Each planet gear in the larger gearheads needs something at either side to keep its loose needles in and its faces off the carrier. The carrier is tempered to only 34 HRC, and the needle ends would wear into it.

Working from the planet's axis: the fixed pin is 9.55 mm in diameter, the ring of needles fills the space out to the planet's bore of 13.555 mm, and that bore has a 0.3 mm broken edge. The sun gear's tooth tips pass 10 mm from the axis. Along the axis there is 14 mm between the carrier walls for a planet 13 mm wide, and the planet must stay free to turn. Everything runs in grease, with no thrust beyond the planet's own drift. At two per planet we use 108,000 a year.

At 108,000 a year this is a flat ring stamped from hard strip and tumbled, with no further machining. Spring steel resists the needle ends where the carrier would not.

The gap beside a centred planet is 0.5 mm. Strip of 0.38 mm at both sides leaves 14 - 13 - 0.76 = 0.24 mm of total end play, so the planet turns freely but can't wander far.

The bore is 9.75 mm, 0.2 mm over the pin, so the washer slips on and can creep round. The outside is 16 mm. That covers the needles and leaves about 0.9 mm of flat contact on the planet's face beyond the broken edge of its bore. It also stays 2 mm clear of the sun's teeth.

Both faces are alike, so it can't be fitted the wrong way round.

The part in CadQuery (millimetres):

```python
"""Thrust washer large."""

import cadquery as cq

WASHER_STRIP = 0.38
PIN = 9.55
WASHER = 16


def flat_ring(bore, outer, thick):
    return cq.Workplane("XY").circle(outer / 2).circle(bore / 2).extrude(thick)


result = flat_ring(PIN + 0.2, WASHER, WASHER_STRIP)
```
